The operator of a welding positioner tilts its table by winding a worm shaft through 16 turns. We need the wheel for that shaft, 300 a year.

Measured from the shaft's shoulder, along the shaft toward the operator:

- The seat is 16 mm in diameter and 27.5 mm long, with an M6 thread in its end. The shoulder is 18.5 mm in diameter.
- A 5 × 5 × 20 mm key, sunk 3 mm into the shaft, is centred at 14 mm.
- The frame's edge lies 28 mm behind the shoulder, so fingers need room there.
- A circle of 160 mm about the shaft is free.

The shaft needs 3.2 N·m at full load, and the hand should not have to push with more than 80 N. A revolving handle screws into the wheel with an M8 thread, 13.5 mm long overall, and seats on a 12 mm shoulder.

At 80 N the handle must sit at least 40 mm out. I put it at 53 mm, where 3.2 N·m takes 60 N, in a wheel of 125 mm that leaves room in the free circle.

Three hundred a year pays for a pattern but not for a die, so the wheel is sand cast in A356 with 3° draft. The mould parts at the middle of the rim. Three spokes taper from 20 to 14 mm wide and are 8 mm thick. One of them ends at the handle's 17 mm boss and feeds the hand force straight to the hub. Fillets at their hub ends alone would leave sharp inside corners at the rim and the boss, where the sand crumbles and the casting can crack. So the spokes have 2 mm fillets at both ends, and the boss runs into the rim with 6 mm ones, wide enough for the spoke's own fillet to land on.

The rim is 14 mm wide, enough for the whole M8 thread, and its outer edges are rounded to 3 mm for the palm. The hub is 32 mm across and 28 mm long, half a millimetre longer than the seat, so a washer and end screw clamp it to the shoulder. It reaches 11 mm further toward the frame than the rim, which leaves 39 mm for fingers. Rim, hub faces and bore are turned; the keyway is broached.

The part in CadQuery (millimetres):

```python
"""Handwheel. z = 0 is the middle of the rim, 18 mm from the shaft's shoulder, and z points toward the operator; HUB_FRONT is the hub's reach to the shoulder."""

from math import radians, tan
import cadquery as cq

WHEEL_D = 125
RIM_IN = 99
RIM_W = 14
RIM_R = 3
WHEEL_HUB, HUB_FRONT, HUB_REAR, WHEEL_BORE = 32, 18, 10, 16
SPOKES, SPOKE_ROOT, SPOKE_TIP, SPOKE_T, SPOKE_FILLET, DRAFT = 3, 20, 14, 8, 2, 3
HANDLE_R = 53
HANDLE_BOSS, BOSS_FILLET = 17, 6
KEY_W = 5
KEY_ROOM = 2.3


def half_section(*corners):
    """The half section of a round piece about z. Corners are (diameter, z)."""
    return cq.Workplane("XZ").polyline([(d / 2, z) for d, z in corners]).close()


def slab(xs, ys, zs):
    """A box between two values on each axis."""
    size = [abs(b - a) for a, b in (xs, ys, zs)]
    return cq.Workplane("XY", origin=(min(xs), min(ys), min(zs))).box(*size, centered=False)


def spoke_section(width):
    edge = width / 2 - SPOKE_T / 2 * tan(radians(15))
    points = [
        (width / 2, 0),
        (edge, SPOKE_T / 2),
        (-edge, SPOKE_T / 2),
        (-width / 2, 0),
        (-edge, -SPOKE_T / 2),
        (edge, -SPOKE_T / 2),
        (width / 2, 0),
    ]
    return cq.Sketch().polygon(points).vertices(">Y or <Y").fillet(2.5).reset()


def wheel_casting(stock=0.0):
    """The handwheel as cast, parted at z = 0; stock is left on the faces that are turned."""
    lean = tan(radians(DRAFT))
    rim, front_face, rear_face = RIM_W / 2 + stock, HUB_FRONT + stock, HUB_REAR + stock
    outside, hub = WHEEL_D + 2 * stock + 2 * rim * lean, WHEEL_HUB + 2 * HUB_REAR * lean

    # One half of the mould, with the hub's longer end, is built and mirrored; then the hub's rear is cut to length
    boss = cq.Solid.makeCone(HANDLE_BOSS / 2, HANDLE_BOSS / 2 - rim * lean, rim, pnt=cq.Vector(HANDLE_R, 0, 0))
    wheel = (
        half_section((RIM_IN, 0), (outside, 0), (outside - 2 * rim * lean, rim), (RIM_IN + 2 * rim * lean, rim))
        .revolve(360, (0, 0, 0), (0, 1, 0))
        .union(cq.Workplane(obj=boss))
    )
    wheel = wheel.edges().filter(
        lambda e: 0.01 < e.positionAt(0.5).z < rim - 0.01 and abs(e.positionAt(0.5).y) > 1
    ).fillet(BOSS_FILLET)
    wheel = wheel.union(
        half_section((0, 0), (hub, 0), (hub - 2 * front_face * lean, front_face), (0, front_face))
        .revolve(360, (0, 0, 0), (0, 1, 0))
    )

    spoke = (
        cq.Workplane("YZ")
        .placeSketch(
            spoke_section(SPOKE_ROOT).moved(cq.Location(cq.Vector(0, 0, WHEEL_HUB / 2 - 5))),
            spoke_section(SPOKE_TIP).moved(cq.Location(cq.Vector(0, 0, RIM_IN / 2 + 4))),
        )
        .loft()
    )
    for k in range(SPOKES):
        wheel = wheel.union(spoke.rotate((0, 0, 0), (0, 0, 1), k * 360 / SPOKES))
    wheel = wheel.cut(slab((-WHEEL_D, WHEEL_D), (-WHEEL_D, WHEEL_D), (-SPOKE_T, 0)))

    # Both ends of each spoke; the edges along the spokes are longer
    wheel = wheel.edges().filter(
        lambda e: e.positionAt(0.5).z > 0.01
        and max(e.startPoint().z, e.endPoint().z) < SPOKE_T / 2 + 0.01
        and e.Length() < SPOKE_ROOT
    ).fillet(SPOKE_FILLET)
    return wheel.mirror("XY", union=True).cut(slab((-hub, hub), (-hub, hub), (rear_face, 2 * front_face)))


turned = (
    cq.Workplane("XY", origin=(0, 0, -RIM_W / 2))
    .circle(WHEEL_D / 2)
    .extrude(RIM_W)
    .edges("%CIRCLE")
    .fillet(RIM_R)
    .union(cq.Workplane("XY", origin=(0, 0, -HUB_FRONT)).circle(WHEEL_HUB).extrude(HUB_FRONT + HUB_REAR))
)
bore = half_section(
    (0, -HUB_FRONT), (WHEEL_BORE + 1.2, -HUB_FRONT), (WHEEL_BORE, 0.6 - HUB_FRONT), (WHEEL_BORE, HUB_REAR), (0, HUB_REAR)
).revolve(360, (0, 0, 0), (0, 1, 0))
keyway = slab((0, WHEEL_BORE / 2 + KEY_ROOM), (-KEY_W / 2, KEY_W / 2), (-HUB_FRONT, HUB_REAR))
handle_hole = cq.Workplane("XY", origin=(HANDLE_R, 0, -RIM_W)).circle(8 / 2).extrude(2 * RIM_W)

result = wheel_casting().intersect(turned).cut(bore).cut(keyway).cut(handle_hole)
```
